In a robot's wrist, a one-piece aluminium fork swings through 90° between two ball bearings, and this part ties the three together. From the fork's middle, its faces lie at ±30.5 mm, and its through bore is 22 mm. The bearings have a 20 mm bore and a 27 mm inner ring; they sit from 36 to 48 mm on each side. A loose spacer fills the gap on the front side only.

An air cylinder and the load push the fork with up to 2.1 kN across the axis. At the end of the swing that sets the tool upright, the cylinder holds the fork against a stop bolt, 22 mm to the rear of the fork's middle. With no load on the tool, the cylinder's 1.87 kN and the bolt's 1.75 kN then push the same way, 3.6 kN in all. The torque passes within the fork. Nothing may creep sideways when the robot stops hard. The fork is assembled first, and the bearings slide on from outside. Annual quantity: 40.

The load is bending and shear, with no torque to pass on, so a press fit can hold the fork without a key. I turn the shaft from C45 and grind its three seats in line, since the two bearings share them.

The rear bearing lies nearer the stop bolt and takes the most: 1.87 / 2 + 1.75 × 64 / 84 = 2.3 kN. At the fork's rear face, 11.5 mm from the bearing's middle, this makes 26 N m, or about 25 MPa in the 22 mm seat. The front bearing takes 1.87 / 2 + 1.75 × 20 / 84 = 1.35 kN. Over the same 11.5 mm, this makes 16 N m, or about 20 MPa in the 20 mm diameter. The bearing size sets the diameter, not strength.

The fork's seat is 22.03 mm, 0.03 mm over its bore. Being larger than the 20 mm front end, it lets that end pass freely through the fork, and a 4 mm taper then leads the press fit in. A 26 mm collar at the rear stops the fork on one face and the bearing's inner ring on the other. Grooves 1.3 mm wide just outside each bearing take circlips, which close the stack sideways. The whole shaft is 102 mm long.

CAD program (CadQuery, mm):

```python
"""Wrist shaft."""

import cadquery as cq

LEAD_IN = 0.5
BEARING_BORE = 20
BEARING_W = 12
BEARING_Y = 36
FORK_W = 61
FORK_BORE = 22
SHAFT_L, COLLAR_D, SHAFT_TAPER, PRESS, BEARING_PRESS = 102, 26, 4, 0.03, 0.01
SHAFT_CLIP_GROOVE, SHAFT_CLIP_GROOVE_W = 19, 1.3


def turned(points):
    """The half section of a round piece about z, from its (radius, z) corners."""
    return cq.Workplane("XZ").polyline(points).close()


SHAFT_GROOVE_Z = BEARING_Y + BEARING_W
FORK_SEAT_R, BEARING_SEAT_R = (FORK_BORE + PRESS) / 2, (BEARING_BORE + BEARING_PRESS) / 2
SHAFT_END = [(0, SHAFT_L / 2), (BEARING_SEAT_R - LEAD_IN, SHAFT_L / 2), (BEARING_SEAT_R, SHAFT_L / 2 - LEAD_IN)]
SHAFT_FRONT = [
    *[(r, -z) for r, z in SHAFT_END],
    (BEARING_SEAT_R, -FORK_W / 2),
    (FORK_SEAT_R, SHAFT_TAPER - FORK_W / 2),
    (FORK_SEAT_R, FORK_W / 2),
    (COLLAR_D / 2, FORK_W / 2),
]
SHAFT_REAR = [*SHAFT_END, (BEARING_SEAT_R, BEARING_Y), (COLLAR_D / 2, BEARING_Y)]


def groove(groove_d, groove_w, shaft_d, z):
    """A circlip's groove from z upward."""
    return turned([(groove_d / 2, z), (shaft_d, z), (shaft_d, z + groove_w), (groove_d / 2, z + groove_w)])


def make_wrist_shaft():
    shaft = turned(SHAFT_FRONT + SHAFT_REAR[::-1]).revolve(360, (0, 0, 0), (0, 1, 0))
    for z in (SHAFT_GROOVE_Z, -SHAFT_GROOVE_Z - SHAFT_CLIP_GROOVE_W):
        ring = groove(SHAFT_CLIP_GROOVE, SHAFT_CLIP_GROOVE_W, BEARING_BORE, z)
        shaft = shaft.cut(ring.revolve(360, (0, 0, 0), (0, 1, 0)))
    return shaft


result = make_wrist_shaft()
```
